Inside a robot's elbow, a motor pinion must drive the input of a reducer four times slower. Design the wheel on the reducer's input.

The pinion is hardened, with 21 teeth of module 2 and 20° pressure angle. Its axis is 105 mm from the wheel's, and its teeth are 26 mm wide. Take the reducer-side end of the wheel's seat as datum: the seat is a solid steel journal, 35.00 mm in diameter and 16 mm long, ending at a 44 mm shoulder. A key 10 mm wide and 15 mm long, with round ends, stands 1.5 mm out of it. The pinion's teeth cover the full 16 mm.

Torque at the wheel is 38 Nm in steady work and 93 Nm at peak, in both directions, at up to 784 rpm. It runs in oil. We build 800 a year.

A 4:1 ratio with 21 teeth needs 84, and 2 × (21 + 84) / 2 gives the 105 mm centres. The face is 16 mm wide, the length of the seat, and lies wholly within the pinion's teeth.

At peak the tooth force is 93 / 0.084 = 1,107 N. Over 16 mm of module 2, with a form factor near 2.2, that is about 76 MPa in the tooth root. I use 16MnCr5, hobbed soft and then case-hardened to stand up to the hard pinion.

The key's short flanks could not carry the peak alone. The bore is therefore ground to 34.96 mm and shrunk on. The 0.04 mm interference presses with about 114 MPa and holds roughly 400 Nm at a friction of 0.12. A broached keyway clears the key.

The body is a plain disc, with no separate hub, so turning and hobbing are simple.

CAD program (FreeCAD, mm):

```python
"""Spur wheel."""

import math
import FreeCAD as App
import Part
from FreeCAD import Vector

TIGHT = 0.02
SPUR_MODULE = 2
WHEEL_TEETH = 84
WHEEL_WIDTH = 16
WHEEL_BORE = 35
KEY_DEPTH = 2.5
KEY_HIGH = 4
KEY_PLAY = 0.04
BACKLASH = 0.12


def polar(r, angle):
    return Vector(r * math.cos(math.radians(angle)), r * math.sin(math.radians(angle)), 0)


def gear_face(module, teeth, thinned=BACKLASH):
    """An involute wheel of 20 degrees with a tooth on +x."""
    pitch, pressure = module * teeth / 2, math.radians(20)
    base, root, tip = pitch * math.cos(pressure), pitch - 1.25 * module, pitch + module
    involute = lambda a: math.tan(a) - a
    thick = module * math.pi / 2 - thinned
    half = lambda r: math.degrees(thick / (2 * pitch) + involute(pressure) - involute(math.acos(min(base / r, 1))))
    radii = [root + (tip - root) * f for f in (0, 0.14, 0.4, 0.7, 1)]
    flank = [(r, half(r) + (math.degrees(0.16 * module / r) if r == root else 0)) for r in radii]
    edges = []
    for k in range(teeth):
        up, down = ([polar(r, 360 * k / teeth + side * a) for r, a in flank] for side in (-1, 1))
        after = polar(root, 360 * (k + 1) / teeth - flank[0][1])
        rising, falling = Part.BSplineCurve(), Part.BSplineCurve()
        rising.interpolate(up)
        falling.interpolate(down[::-1])
        edges += [
            rising.toShape(),
            Part.LineSegment(up[-1], down[-1]).toShape(),
            falling.toShape(),
            Part.LineSegment(down[0], after).toShape(),
        ]
    return Part.Face(Part.Wire(edges))


EDGE = 0.5


def hub_keyway(bore, high=KEY_HIGH - KEY_DEPTH):
    """How far from the axis a hub's keyway reaches."""
    return round(bore) / 2 + high + 0.2


key = 10
bore = WHEEL_BORE - 2 * TIGHT

wheel = gear_face(SPUR_MODULE, WHEEL_TEETH).extrude(Vector(0, 0, WHEEL_WIDTH))
wheel = wheel.cut(Part.makeCylinder(bore / 2, WHEEL_WIDTH))
wheel = wheel.makeChamfer(EDGE, [e for e in wheel.Edges if isinstance(e.Curve, Part.Circle)])

width = key + KEY_PLAY
keyway = Part.makeBox(hub_keyway(bore), width, WHEEL_WIDTH + 2, Vector(0, -width / 2, -1))

result = wheel.cut(keyway)
Part.show(result)
```
